Background: a spraying multicopter stands on four tubular legs. This part joins one leg to a level plate under a motor.

Requirements, measured from the point where the leg's axis meets the plate's underside:

- Plate 4 mm thick; four M3 × 10 screws come down through it on a 31 mm circle, at 45° to the direction of the arm
- Leg tube 22 mm outside, 1 mm wall, leaning 3° outward
- Leg held by an M4 × 35 cross bolt and lock nut, at right angles to the lean, and removable
- Ground 358 mm below the plate; landing pushes up with 410 N at the foot
- Rain and wash water that run down from the plate must not enter the leg
- Yearly need: 800

The foot stands 358 × tan 3° = 18.8 mm outside the joint, so landing adds 410 N × 18.8 mm = 7.7 N m of bending to the push. That asks for a broad flange and a long grip on the tube.

The body is round about the leg's axis, so it is turned from 6061 bar. Only the top face is slanted: it is milled at 3° on an angle plate, and the four M3 threads are tapped square to it. The lean is thus built into the part, and plate and leg stay plain.

The flange is 38 mm across and 7 mm thick on the axis, enough for the 6 mm of screw that comes through the plate. The bore is 22.2 mm and 31 deep, with 2.4 mm of wall round it. A solid floor, 7 mm thick on the axis, closes the top against water and takes the tube's end push. The bolt's 4.5 mm hole crosses 24 mm down. Small chamfers lead the tube in.

CAD program (OpenSCAD, mm):

```openscad
// Leg socket. Its closed floor keeps rain and wash water out of the leg

$fn = 96;
eps = 0.01;

CLEAR_4 = 4.5;
FLANGE_D = 38;
FLANGE_T = 7;
FLANGE_CIRCLE = 31;
LEG_SPLAY = 3;
SOCKET_D = 27;
SOCKET_L = 38;
SOCKET_FLOOR = 7;
SOCKET_BORE = 22.2;
LEG_BOLT = 24;

// the slanted face that splays the leg
module socket_face() {
    rotate([0, LEG_SPLAY, 0]) children();
}

module body() {
    rotate_extrude()
        polygon([
            [0, 2],
            [FLANGE_D / 2, 2],
            [FLANGE_D / 2, -FLANGE_T],
            [SOCKET_D / 2, -FLANGE_T],
            [SOCKET_D / 2, 0.5 - SOCKET_L],
            [SOCKET_D / 2 - 0.5, -SOCKET_L],
            [SOCKET_BORE / 2 + 0.5, -SOCKET_L],
            [SOCKET_BORE / 2, 0.5 - SOCKET_L],
            [SOCKET_BORE / 2, -SOCKET_FLOOR],
            [0, -SOCKET_FLOOR]
        ]);
}

module flange_holes() {
    for (angle = [45 : 90 : 315])
        rotate([0, 0, angle])
            translate([FLANGE_CIRCLE / 2, 0, -FLANGE_T - 2])
                cylinder(d = 3, h = FLANGE_T + 2 + eps);
}

difference() {
    body();

    socket_face() {
        translate([-FLANGE_D, -FLANGE_D, 0])
            cube([2 * FLANGE_D, 2 * FLANGE_D, FLANGE_T]);
        flange_holes();
    }

    translate([0, 0, -LEG_BOLT])
        rotate([90, 0, 0])
            cylinder(d = CLEAR_4, h = SOCKET_D + 2, center = true);
}
```
